The tail of a swinging link is guided by a bought track roller that runs in a fixed slot beside it. This part carries the roller on the link, a structural steel plate 70 mm wide and 20 mm thick with a 30 mm hole. The roller's seat must lie 53.5 mm from the link's face, and the slotted plate begins at 60 mm. The roller's stud is 40.4 mm long: a plain shank of 20 mm diameter first, then M20 × 1.5 over the last 21 mm. The middle of the roller is 12.8 mm beyond its seat and takes up to 5 kN sideways. Yearly need: 60, for hot and misty foundries.

With the roller's middle 66.3 mm from the link, 5 kN bends the post with 332 N m at the link's face. A 40 mm round takes that with 53 MPa, and even the spigot in the link's hole would take it alone with 128, so mild steel is enough, and it welds well to the link.

The post is turned with a 29.8 mm spigot as long as the link is thick, so that it can be welded on both faces. The 40 mm collar seats on the link and ends at 53.5 mm as the roller's seat. The M20 × 1.5 thread is 44 mm deep and takes the whole stud. Its mouth is reamed for the plain shank, so the shank carries the side load and the thread only clamps. The drill's point stops 1 mm short of the link's face, which leaves the most bent section practically solid.

The part in build123d (millimetres):

```python
"""Roller post. The follower's plain shank sits in the reamed mouth of the thread."""

import cmath
import math
from build123d import *

WELD_GAP = 0.2
PITCH = {3: 0.5, 4: 0.7, 5: 0.8, 6: 1, 8: 1.25, 10: 1.5, 12: 1.75, 16: 2, 20: 2.5}
LINK_T = 20
ROLLER_Z = -63.5  # the roller's seat, counted from the middle of the link's thickness; negative, since it lies behind the link
SPIGOT_D = 30
COLLAR_D = 40
UP, DOWN = (Align.CENTER, Align.CENTER, Align.MIN), (Align.CENTER, Align.CENTER, Align.MAX)
FLIP = Rot(180, 0, 0)


def lathe(outer, inner=(), start=0, edge=0.5):
    """Half a section to revolve about Z. Steps are (diameter, up to z), or (from diameter, to diameter, up to z); free corners get a lead-in."""

    def walk(steps):
        points, z = [], start
        for step in steps:
            points += [complex(step[0] / 2, z), complex(step[-2] / 2, step[-1])]
            z = step[-1]
        return points

    ring = walk(outer) + walk(inner or [(0, outer[-1][-1])])[::-1]
    ring = [p for p, q in zip(ring, ring[1:] + ring[:1]) if abs(p - q) > 1e-6]
    points = []
    for back, here, on in zip(ring[-1:] + ring[:-1], ring, ring[1:] + ring[:1]):
        free = cmath.phase((on - here) / (here - back)) > 1.5 and here.real and min(abs(here - back), abs(on - here)) > 3.2 * edge > 0
        points += [here + (p - here) / abs(p - here) * edge for p in (back, on)] if free else [here]
    return Face(Wire.make_polygon([(p.real, 0, p.imag) for p in points]))


def drill(places, d, depth, blind=False):
    """Holes that run down from each place; a blind one ends in the drill's point."""
    with Locations(places):
        Cylinder(d / 2, depth, align=DOWN, mode=Mode.SUBTRACT)
        if blind:
            with Locations(Pos(0, 0, -depth) * FLIP):
                Cone(d / 2, 0, 0.3 * d, align=UP, mode=Mode.SUBTRACT)


def tap(places, d, depth, pitch=None):
    """Blind threads, drilled two pitches deeper."""
    pitch = pitch or PITCH[d]
    drill(places, math.ceil(10 * (d - pitch) - 1e-6) / 10, depth + 2 * pitch, blind=True)
    drill(places, d, depth)


end = -ROLLER_Z - LINK_T / 2
with BuildPart() as post:
    revolve(lathe([(SPIGOT_D - WELD_GAP, 0), (COLLAR_D, end)], start=-LINK_T), Axis.Z)
    tap([Pos(0, 0, end)], 20, 44, 1.5)

result = post.part
```
